- Holds three antennas at the tail of a quadcopter.
- Datum: the deck plate's upper face, frame centre, tail toward +y.
- Two round posts, 3.5 mm across, stand at (±10.25, 61.3). A roof plate lies 20 mm above the deck and goes on last.
- The deck ends at y = 68, the roof at y = 70.
- Two video antennas, stems 3 to 3.3 mm, point up and back at 50 to 60° and slightly apart. Each lead's small plug must pass through the stem's hole.
- One receiver antenna, a bar 1.6 to 2.5 mm thick, lies across the craft and is fitted from below, its lead running forward.
- Propellers sweep outside x = ±18.5.
- Shock on each video antenna: 1.2 N.
- Crashes tail-first, wet grass. 1,200 a year.

Antennas survive a tail-first crash if their mount bends, hence TPU. Moulding gives all three holders in one piece.

Two sleeves slide over the posts. They are 19.6 mm high, so the roof plate traps them with 0.4 mm play and no screws are needed. Their bores are tightest at 9 mm height and widen 0.5° both ways for the mould's cores.

The video sockets rise at 55° and splay 12°. Slanted cores would complicate the mould, so the sockets are moulded solid and drilled: 2.9 mm right through to an arch where the plugs come out, then 3.4 mm from both ends. The drills stop short of each other, and the 2.9 mm lip left between them, 4 mm down from the mouth, grips the stem.

The receiver's antenna snaps into a 2.4 mm bore through a flared 1.2 mm throat. A slot above the bore makes the rear jaw a longer spring. The clip sits at y = 72.5, behind the deck, so it is reached from below. Side fins run back to y = 81.4 low down and shield the clip. They slope forward to y = 70 at the top, so they don't cover the sockets' mouths, which reach y = 80 at 16 mm height, 8 mm behind the fins' edge. There only the TPU's bending helps.

The model, in FreeCAD:

```python
"""Antenna mount."""

import math
import FreeCAD as App
import Part
from FreeCAD import Vector

BOARD_ROOM = 20
DRAFT = 0.5  # degrees, on the sleeves
DRILL_POINT = 118
TAIL_POST = (10.25, 61.3)
STANDOFF_D = 3.5
SLEEVE_H, SLEEVE_D = BOARD_ROOM - 0.4, 6.4
MOUNT_H, SHELF_H = 18, 9
MOUNT_WALL, MOUNT_FOOT = (66.2, 69.4), (67.2, 68.2)
WALL = [(MOUNT_FOOT[0], 0, 0), (MOUNT_FOOT[1], 0, 0), (MOUNT_WALL[1], SHELF_H, 0), (MOUNT_WALL[1], MOUNT_H, 0), (MOUNT_WALL[0], MOUNT_H, 0), (MOUNT_WALL[0], SHELF_H, 0)]
MOUNT_ARCH = [(0, 0, 0), (4.7, 0, 0), (4.7, 5, 1), (1.5, 8, 1), (0, 8, 0)]  # across the wall: (x, height, radius)
FIN_X, FLANK_X = (11, 13.1), 14.1
FIN = [(TAIL_POST[1], 0, 0), (80, 0, 0.5), (81.4, 1.6, 0.5), (81.4, 4.5, 1), (70, MOUNT_H, 0), (TAIL_POST[1], MOUNT_H, 0)]  # (y, height, radius)
FLANK_ROOT = [(TAIL_POST[1], 0, 0), (65, 0, 0), (75.4, SHELF_H, 1), (69.4, MOUNT_H, 0), (TAIL_POST[1], MOUNT_H, 0)]
FLANK_FACE = [(TAIL_POST[1], 1.2, 0), (64.8, 1.2, 0), (74.1, SHELF_H, 0.5), (68.2, MOUNT_H, 0), (TAIL_POST[1], MOUNT_H, 0)]
SHELF = [(MOUNT_FOOT[1], 0, 0), (76.5, 7.8, 0), (76.5, SHELF_H, 0.4), (MOUNT_FOOT[1], SHELF_H, 0)]
CLIP_Y, CLIP_H, CLIP_L, CLIP_W, CLIP_CHAMFER = 72.5, 2.4, 18.6, 4.6, 0.6
CLIP_BORE = 2.4  # for the receiver's T antenna, whose bar is 1.6 to 2.5 across
CLIP_THROAT = 1.2  # behind a flared mouth; the notches for the bar's ends and its lead are fully open
CLIP_RELIEF_W, CLIP_RELIEF_H = 1.1, 5  # a slot over the bore, which makes the rear jaw a long spring
SOCKET_MOUTH = (6.7, 77.4, MOUNT_H)
SOCKET_RISE, SOCKET_SPLAY = 55, 12
SOCKET_D, SOCKET_BORE, SOCKET_L = 6.3, 3.4, 7
SOCKET_WEB_W, SOCKET_NECK_D = 2.6, 5
SOCKET_BORE_L = 24  # runs on through the arch's wall, so that a U.FL plug passes straight
SOCKET_LIP_D, SOCKET_LIP_AT, SOCKET_LIP_L = 2.9, 4, 0.4  # stretches over an antenna's stem of 3 to 3.3


def profile(corners, along, origin=Vector(0, 0, 0)):
    """An upright face of a polygon with a radius at each corner."""
    points, turns = [origin + along * x + UP * y for x, y, _ in corners], []
    for k, (point, (_, _, r)) in enumerate(zip(points, corners)):
        back, on = (points[k - 1] - point).normalize(), (points[(k + 1) % len(points)] - point).normalize()
        half = back.getAngle(on) / 2
        turns.append((point + back * (r / math.tan(half)), point + (back + on).normalize() * (r * (1 / math.sin(half) - 1)), point + on * (r / math.tan(half))))
    edges = []
    for k, (turn, corner) in enumerate(zip(turns, corners)):
        edges.append(Part.LineSegment(turns[k - 1][2], turn[0]).toShape())
        if corner[2]:
            edges.append(Part.Arc(*turn).toShape())
    return Part.Face(Part.Wire(edges))


X, Y, UP = Vector(1, 0, 0), Vector(0, 1, 0), Vector(0, 0, 1)


def turned(points):
    """A polygon of (radius, z) revolved about the z axis."""
    corners = [Vector(x, 0, z) for x, z in points]
    return Part.Face(Part.makePolygon(corners + corners[:1])).revolve(Vector(0, 0, 0), UP, 360)


def socket_mouth(side=1):
    """z runs down the socket, x level toward the outside."""
    rise, splay = math.radians(SOCKET_RISE), math.radians(side * SOCKET_SPLAY)
    x, y, z = SOCKET_MOUTH
    x_dir = Vector(side * math.cos(splay), -side * math.sin(splay), 0)
    z_dir = Vector(-math.cos(rise) * math.sin(splay), -math.cos(rise) * math.cos(splay), -math.sin(rise))
    return App.Placement(Vector(side * x, y, z), App.Rotation(x_dir, z_dir.cross(x_dir), z_dir, "ZXY"))


def clip_notch(along, at):
    """A U that is open downward, as wide and as high as the clip's bore."""
    side, rise = along * (CLIP_BORE / 2), UP * CLIP_H
    left, right = at - side + rise, at + side + rise
    legs = Part.makePolygon([left, at - side - rise, at + side - rise, right])
    top = Part.Arc(right, at + UP * (CLIP_H + CLIP_BORE / 2), left).toShape()
    return Part.Face(Part.Wire(legs.Edges + [top]))


def antenna_mount_blank():
    """As moulded, with solid sockets. z = 0 stands on the deck plate. The half at +x is built and mirrored."""
    mouth, slope = socket_mouth(), math.tan(math.radians(DRAFT))
    reach, drop = SOCKET_MOUTH[1] - sum(MOUNT_WALL) / 2, MOUNT_H - SHELF_H
    post = Vector(TAIL_POST[0], TAIL_POST[1], 0)
    sleeve_bore = turned([(0, 0)] + [(STANDOFF_D / 2 + slope * abs(z - SHELF_H), z) for z in (0, SHELF_H, SLEEVE_H)] + [(0, SLEEVE_H)])
    sleeve = turned([(0, 0)] + [(SLEEVE_D / 2 - slope * abs(z - SHELF_H), z) for z in (0, SHELF_H, SLEEVE_H)] + [(0, SLEEVE_H)])
    sleeve = sleeve.fuse(Part.makeBox(SLEEVE_D / 2, MOUNT_FOOT[0] - TAIL_POST[1], MOUNT_H, Vector(-SLEEVE_D / 4, 0, 0))).removeSplitter()

    # Socket for a video antenna, on a foot from the shelf and a web from the wall
    socket = Part.makeCylinder(SOCKET_D / 2, SOCKET_L).transformed(mouth.toMatrix())
    end = Part.Face(Part.Wire(Part.makeCircle(SOCKET_D / 2, Vector(0, 0, SOCKET_L))))
    foot = end.transformed(mouth.toMatrix()).extrude(UP * -drop)
    neck = Part.makeCylinder(SOCKET_NECK_D / 2, 2 * SOCKET_L).transformed(mouth.toMatrix())
    across = mouth.Rotation.multVec(X)
    web = profile([(0, 0, 0), (-reach, 0, 0), (-reach, -drop, 0), (-drop / math.tan(math.radians(SOCKET_RISE)), -drop, 0)],
                  UP.cross(across), mouth.Base - across * (SOCKET_WEB_W / 2)).extrude(across * SOCKET_WEB_W)
    socket = socket.fuse(foot).fuse(neck).fuse(web).removeSplitter()
    socket = socket.common(Part.makeBox(FLANK_X, 2 * SOCKET_MOUTH[1], drop, Vector(0, 0, SHELF_H)))

    wall = profile(WALL, Y).extrude(X * FIN_X[0])
    fin = profile(FIN, Y, X * FIN_X[0]).extrude(X * (FIN_X[1] - FIN_X[0]))
    flank = Part.makeLoft([profile(FLANK_ROOT, Y, X * FIN_X[1]).OuterWire, profile(FLANK_FACE, Y, X * FLANK_X).OuterWire], True, True)
    shelf = profile(SHELF, Y).extrude(X * FIN_X[0])
    mount = wall.fuse(fin).fuse(flank).fuse(shelf).removeSplitter()
    mount = mount.fuse(socket).removeSplitter()

    # Clip for the receiver's antenna
    x, y = CLIP_L / 2, CLIP_W / 2
    outline = [(0, -y), (x - CLIP_CHAMFER, -y), (x, -y + CLIP_CHAMFER), (x, y - CLIP_CHAMFER), (x - CLIP_CHAMFER, y), (0, y), (0, -y)]
    clip = Part.Face(Part.makePolygon([Vector(px, CLIP_Y + py, 0) for px, py in outline])).extrude(UP * SHELF[1][1])
    mount = mount.fuse(clip).removeSplitter()

    def at(y, z):
        return Vector(0, CLIP_Y + y, z)

    r = CLIP_BORE / 2
    throat = CLIP_H - math.sqrt(CLIP_BORE ** 2 - CLIP_THROAT ** 2) / 2
    relief_y, relief_z = r - CLIP_RELIEF_W, CLIP_RELIEF_H - CLIP_RELIEF_W / 2
    mouth_rear, mouth_front = at(-r, 0), at(r, 0)
    throat_rear, throat_front = at(-CLIP_THROAT / 2, throat), at(CLIP_THROAT / 2, throat)
    relief_foot = at(relief_y, CLIP_H + math.sqrt(r ** 2 - relief_y ** 2))
    clip_bore = Part.Face(Part.Wire([edge.toShape() for edge in (
        Part.LineSegment(mouth_rear, mouth_front),
        Part.LineSegment(mouth_front, throat_front),
        Part.Arc(throat_front, at(r * math.cos(math.radians(30)), CLIP_H - r * math.sin(math.radians(30))), at(r, CLIP_H)),
        Part.LineSegment(at(r, CLIP_H), at(r, relief_z)),
        Part.Arc(at(r, relief_z), at(r - CLIP_RELIEF_W / 2, CLIP_RELIEF_H), at(relief_y, relief_z)),
        Part.LineSegment(at(relief_y, relief_z), relief_foot),
        Part.Arc(relief_foot, at(-r, CLIP_H), throat_rear),
        Part.LineSegment(throat_rear, mouth_rear),
    )]))
    mount = mount.cut(clip_bore.extrude(X * (CLIP_L / 2)))
    mount = mount.cut(clip_notch(Y, Vector(CLIP_L / 2, CLIP_Y, 0)).extrude(X * FLANK_X)).removeSplitter()

    # Arch for the antenna leads, and the way to it from the clip
    mount = mount.cut(profile(MOUNT_ARCH, X, Y * MOUNT_WALL[0]).extrude(Y * (CLIP_Y - CLIP_W / 2 - MOUNT_WALL[0])))
    mount = mount.cut(clip_notch(X, Y * CLIP_Y).extrude(Y * -CLIP_W)).removeSplitter()

    mount = mount.fuse(sleeve.translated(post)).removeSplitter()
    mount = mount.cut(sleeve_bore.translated(post))
    return mount.fuse(mount.mirror(Vector(0, 0, 0), X)).removeSplitter()


r, lip = SOCKET_BORE / 2, SOCKET_LIP_D / 2
cone, foot = (r - lip) / math.tan(math.radians(DRILL_POINT / 2)), SOCKET_LIP_AT + SOCKET_LIP_L
bore = turned([(0, -r), (r, -r), (r, SOCKET_LIP_AT - cone), (lip, SOCKET_LIP_AT), (lip, foot), (r, foot + cone), (r, SOCKET_BORE_L), (0, SOCKET_BORE_L)])
mount = antenna_mount_blank()
for side in (1, -1):
    mount = mount.cut(bore.transformed(socket_mouth(side).toMatrix()))

result = mount
Part.show(result)
```
